Please design the nut at the back of a keyless drill chuck. The user turns the chuck's zinc shell by hand, and this part screws it along the spindle to close the jaws.

Datum: the shell's inner shoulder, distances running back. Behind the shoulder the shell's bore is 29.5 mm, opening to 29.8 mm at 10 mm, where a 1.7 mm thick lip can be folded inwards. Ahead of it the chamber is 26.4 mm wide. The spindle is 3/8-24 UNF (9.525 mm).

A pusher disc, 18 mm across and 3 mm thick, must be stopped with its rear face 5 mm ahead of the datum, and centred there when the chuck is off the spindle.

Closing pulls the shell backwards with 1,200 N and takes about 1.5 N m. Greased, with some damp. 20,000 a year.

It is a round part with a good thread, so I turn it from free-cutting steel bar (11SMnPb30) and blacken it. Rim and thread are cut in one holding, which keeps the shell true to the spindle.

The rim is 29.5 mm across and 9.4 mm long and sits against the shell's shoulder. Closing pushes it backwards against the folded lip, so its rear edge has a 1.1 mm chamfer for the lip to lie on. A straight knurl on the rim keys it to the zinc against turning.

In front, a 21 mm boss reaches 6.5 mm into the chamber. Its face has a nest 18.5 mm wide and 1.5 mm deep. The nest's floor stops the pusher at 5 mm, and its wall centres the disc with 0.25 mm to spare all round. That leaves 14.4 mm of thread, more than 13 turns, which is ample for 1,200 N.

CAD program (FreeCAD, mm):

```python
"""Chuck base. Z runs back from the chuck's nose; the shell's inner shoulder, the datum, is at Z = 31."""

import FreeCAD as App
import Part
from FreeCAD import Vector

THREAD_D = 9.525
CHUCK_X = -129.5
BASE_D, BASE_SEAT, BASE_BACK, BASE_BOSS_D, BASE_CHAMFER = 29.5, 31, 40.4, 21, 1.1
JAW_L = 17
JAW_PROUD = 5
STROKE = 11
JAW_X = STROKE / 2 - JAW_PROUD
PUSHER_T = 3
NEST_D = 18.5
NEST_DEPTH = 1.5
SPINDLE_X = CHUCK_X + JAW_X + JAW_L + PUSHER_T
BASE_FRONT = SPINDLE_X - CHUCK_X + STROKE / 2 - NEST_DEPTH

# its rim carries a straight knurl
base = Part.makeCylinder(BASE_D / 2, BASE_BACK - BASE_SEAT, Vector(0, 0, BASE_SEAT))
base = base.makeChamfer(0.4, [min(base.Edges, key=lambda e: e.CenterOfMass.z)])
base = base.makeChamfer(BASE_CHAMFER, [max(base.Edges, key=lambda e: e.CenterOfMass.z)])

front = Vector(0, 0, BASE_FRONT)
boss = Part.makeCylinder(BASE_BOSS_D / 2, BASE_SEAT - BASE_FRONT, front)
nest = Part.makeCylinder(NEST_D / 2, NEST_DEPTH, front)
hole = Part.makeCylinder(THREAD_D / 2, BASE_BACK - BASE_FRONT, front)

result = base.fuse(boss).cut(nest).cut(hole).removeSplitter()
Part.show(result)
```
